Please design the closure for the ends of a spool valve's housing; 600 a year. It holds pilot oil at 210 bar, pulsing a million times a year, and stops the spool.

Datum: joint face and bore axis. The housing face is 150 × 146 mm, with a 74 mm chamber and four 3/4-10 holes, 30 mm of full thread, on a 106 mm square. Pilot oil arrives through a 14 mm hole, 58 mm above the axis.

The spool's 46 mm stub stands 34 mm out of the joint at rest, travels 18 mm further and lands with 53.5 kN. A 72 mm washer follows it 4 mm past the joint. A 64 mm spring needs a flat, centred seat level with the stop.

A stroke moves 46 cm³ and should take about 40 ms at 210 bar, with equal throttling at both ends of the valve. Air must be bled from the top. Surroundings: oil spray and dust.

A cup on a square flange suits sand casting, and grey iron EN-GJL-300 is cheap and strong enough if the floor's root is rounded. The chamber is 74 mm across and 52 mm deep, which is 34 + 18, so the floor itself is the stop. I turn it in one set-up with the joint face, to hold that depth.

The floor is 25 mm thick. As a clamped plate it sees 0.75 × 21 × (37/25)² = 34 MPa, more at the root, where a 5 mm radius spreads the stress. That radius leaves a 64 mm flat, which centres the spring.

Pilot oil enters inside a small face seal, passes a 4 mm hole and joins the drilling under the bleed plug, which leads down into the chamber. Two such holes in series give about 40 ms.

The main O-ring, 3.53 mm thick in a 2.7 mm groove, is squeezed by 24 %. Spot faces seat the screws' washers flat on the rough casting, and the outside is painted.

The part in OpenSCAD (millimetres):

```openscad
// End cover.

$fn = 96;
FINE = 192;  // facets of the large rounds
ARC_STEPS = 16;
eps = 0.01;

INCH = 25.4;

// SAE J1926-1 port, 7/16-20 UNF
SAE4_D = 11.11;
SAE4_PITCH = INCH / 20;
SAE4_DRILL = 9.9;
SAE4_FULL = 11.5;
SAE4_DRILLED = 38;
SAE4_MOUTH = 12.45;
SAE4_SEAT = 2.4;

// the ports' sealing cone; the pitches that a tap runs on past the full thread
SEAT_ANGLE = 12;
TAP_LEAD = 2.5;

COVER_RING_RECESS = 88.5;
COVER_RING_DEPTH = 2.7;
COVER_GROOVE_W = 4.7;
PILOT_RING_RECESS = 20.6;
PILOT_RING_DEPTH = 2;
AXIS_Z = 95;
DRAFT = 1;
SHOULDER_R = 20;
SPOT_DEPTH = 2;
CHAMBER_D = 74;
CHAMBER_DEPTH = 52;
FLOOR_R = 5;  // the root of each cover's floor bears every pilot pulse, and centres the spring
PILOT_Z = 153;

// the link in each end cover is the orifice that damps the shift
LINK_D = 4;
LINK_AT = 53.5;

COVER_W = 146;
COVER_T = 32;
COVER_EDGE_R = 2;
COVER_BOLTS = 106;
COVER_HOLE = 20;
COVER_SPOT = 34;
CUP_D = 115;
CUP_END = 77;
CUP_BLEND = 5;

// this spot face only takes the plug's round head
BLEED_AT = 15;
BLEED_SPOT = 16;
BLEED_SUNK = 2;
BLEED = [0, COVER_W / 2 - BLEED_SUNK, BLEED_AT];

// The length of a carbide drill's point.
function point(diameter) = diameter / 2 / tan(70);

// How far a taper rises over its length.
function rise(length, angle) = length * tan(angle);

function tap_depth() = SAE4_FULL + TAP_LEAD * SAE4_PITCH;

function arc(centre, r, from, to) = [
    for (i = [0 : ARC_STEPS])
        let (a = from + (to - from) * i / ARC_STEPS)
            centre + r * [cos(a), sin(a)]
];

// The rounded top edge of a round body, in half section, with its foot at z = 0.
function rim(foot_r, height, edge_r, draft = 0) =
    arc([foot_r - rise(height - edge_r, draft) - edge_r / cos(draft), height - edge_r],
        edge_r, draft, 90);

// The room of a tapped hole that runs along -Z from its origin, with its chamfer and a port's sealing cone.
module tapped() {
    r = SAE4_D / 2;
    mouth = SAE4_MOUTH / 2;
    drill = SAE4_DRILL / 2;
    deep = tap_depth();
    foot = mouth - rise(SAE4_SEAT, SEAT_ANGLE);
    rotate_extrude()
        polygon([
            [0, eps],
            [0, -SAE4_DRILLED - point(SAE4_DRILL)],
            [drill, -SAE4_DRILLED],
            [drill, -deep],
            [r, -deep],
            [r, r - foot - SAE4_SEAT],
            [foot, -SAE4_SEAT],
            [mouth, 0],
            [mouth, eps]
        ]);
}

// A flat seat, cleared above.
module spot_face(diameter, room = 40) {
    cylinder(d = diameter, h = room);
}

module bolt_places() {
    for (x = [-1, 1], y = [-1, 1])
        translate([x * COVER_BOLTS / 2, y * COVER_BOLTS / 2, COVER_T - SPOT_DEPTH])
            children();
}

module flange() {
    corner = COVER_W / 2 - SHOULDER_R;
    hull()
        for (x = [-corner, corner], y = [-corner, corner])
            translate([x, y, 0])
                rotate_extrude()
                    polygon(concat(
                        [[0, 0], [SHOULDER_R, 0]],
                        rim(SHOULDER_R, COVER_T, COVER_EDGE_R, DRAFT),
                        [[0, COVER_T]]
                    ));
}

module cup() {
    high = CUP_END - COVER_T;
    blend_x = CUP_D / 2 - rise(CUP_BLEND, DRAFT) + CUP_BLEND / cos(DRAFT);
    translate([0, 0, COVER_T])
        rotate_extrude($fn = FINE)
            polygon(concat(
                [[0, -1], [blend_x, -1]],
                arc([blend_x, CUP_BLEND], CUP_BLEND, 270, 180 + DRAFT),
                rim(CUP_D / 2, high, COVER_EDGE_R, DRAFT),
                [[0, high]]
            ));
}

// The end cover as cast, without its chamber.
module cover_outside() {
    flange();
    cup();
}

// its floor stops the spool
module chamber() {
    rotate_extrude($fn = FINE)
        polygon(concat(
            [[0, -eps], [CHAMBER_D / 2, -eps]],
            rim(CHAMBER_D / 2, CHAMBER_DEPTH, FLOOR_R),
            [[0, CHAMBER_DEPTH]]
        ));
}

module pilot() {
    translate([0, PILOT_Z - AXIS_Z, -eps])
        cylinder(d = PILOT_RING_RECESS, h = PILOT_RING_DEPTH + eps);
}

module link() {
    translate([0, LINK_AT, -eps])
        cylinder(d = LINK_D, h = BLEED_AT + eps);
}

module groove() {
    translate([0, 0, -eps])
        linear_extrude(COVER_RING_DEPTH + eps)
            difference() {
                circle(d = COVER_RING_RECESS, $fn = FINE);
                circle(r = COVER_RING_RECESS / 2 - COVER_GROOVE_W, $fn = FINE);
            }
}

difference() {
    cover_outside();
    chamber();
    pilot();
    link();
    groove();
    translate(BLEED)
        rotate([-90, 0, 0]) {
            spot_face(BLEED_SPOT);
            tapped();
        }
    bolt_places() {
        spot_face(COVER_SPOT);
        translate([0, 0, -COVER_T])
            cylinder(d = COVER_HOLE, h = COVER_T + eps);
    }
}
```
